Two of these parts hang the rear of an incubator's hot chamber on a steel pan behind it, one at each side.
- The chamber's rear wall is 0.91 mm stainless sheet. The pan's front face is parallel to it, 40.1 mm behind its outer face.
- The pan has 4.5 mm holes for 3.9 mm tapping screws, driven from the rear. They are 259 mm to either side of the cabinet's middle, and 20 and 100 mm above it.
- Chamber and full shelves weigh about 140 kg. Half of that is carried at the rear, so each part takes 340 N downward.
- The chamber reaches 120 °C and the pan stays near 30 °C. Little heat may pass between them.
- In the space between, a 30 mm slab of mineral wool lies on the chamber's rear wall. It has a cut-out for each part, 36 mm wide and 120 mm high.
- Needed: 1200 a year.

This is a bracket that must be stiff downward and still pass little heat, which calls for a thin web standing on edge. It is a Z of 1.21 mm sheet, 120 mm high, that bridges the 40.1 mm gap.

Stainless 304 conducts about 15 W/mK. Through the web that is 15 × 0.000145 m² × 90 K/0.038 m, or 5 W for each hanger. Mild steel, at about 50 W/mK, would pass 17 W.

The load hangs 40 mm away from the pan and tries to tip the bracket. Its two screws are 80 mm apart, so the upper one is pulled with 340 × 40/80 = 170 N. Their 3 mm pilot holes are in the hanger, because the screws come from the rear.

The two 18 mm flanges point opposite ways. In a U, the screw flange would cover the other one and keep the spot-welding gun out. The part is laser-cut, folded twice, welded to the chamber and passivated with it.

The part in CadQuery (millimetres):

```python
"""Hanger, drawn lying down: in the cabinet x is upright, y points away from the middle and z to the rear.
The origin is on the outer face of the chamber's rear wall, 250 mm to the side of the cabinet's middle and 60 mm above it."""

import cadquery as cq

THIN = 0.91
SHEET = 1.21
PILOT = 3.0
REAR_Y = 524
PAN_Y = 565
HANGER_L = 120
HANGER_W = 18

rise = PAN_Y - REAR_Y - THIN - SHEET

# A folded sheet along x; points are (y, z). The inside radius of its bends is SHEET.
hanger = (
    cq.Workplane("YZ")
    .moveTo(-HANGER_W, 0)
    .lineTo(-2 * SHEET, 0)
    .tangentArcPoint((0, 2 * SHEET), relative=False)
    .lineTo(0, rise - SHEET)
    .tangentArcPoint((SHEET, rise), relative=False)
    .lineTo(HANGER_W, rise)
    .lineTo(HANGER_W, rise + SHEET)
    .lineTo(SHEET, rise + SHEET)
    .tangentArcPoint((-SHEET, rise - SHEET), relative=False)
    .lineTo(-SHEET, 2 * SHEET)
    .tangentArcPoint((-2 * SHEET, SHEET), relative=False)
    .lineTo(-HANGER_W, SHEET)
    .close()
    .extrude(HANGER_L / 2, both=True)
)

# Pilot holes through the rear flange, which lies on the pan
pilots = (
    cq.Workplane("XY", origin=(0, HANGER_W / 2, 0))
    .rarray(2 * HANGER_L / 3, 1, 2, 1)
    .circle(PILOT / 2)
    .extrude(PAN_Y - REAR_Y)
)

result = hanger.cut(pilots)
```
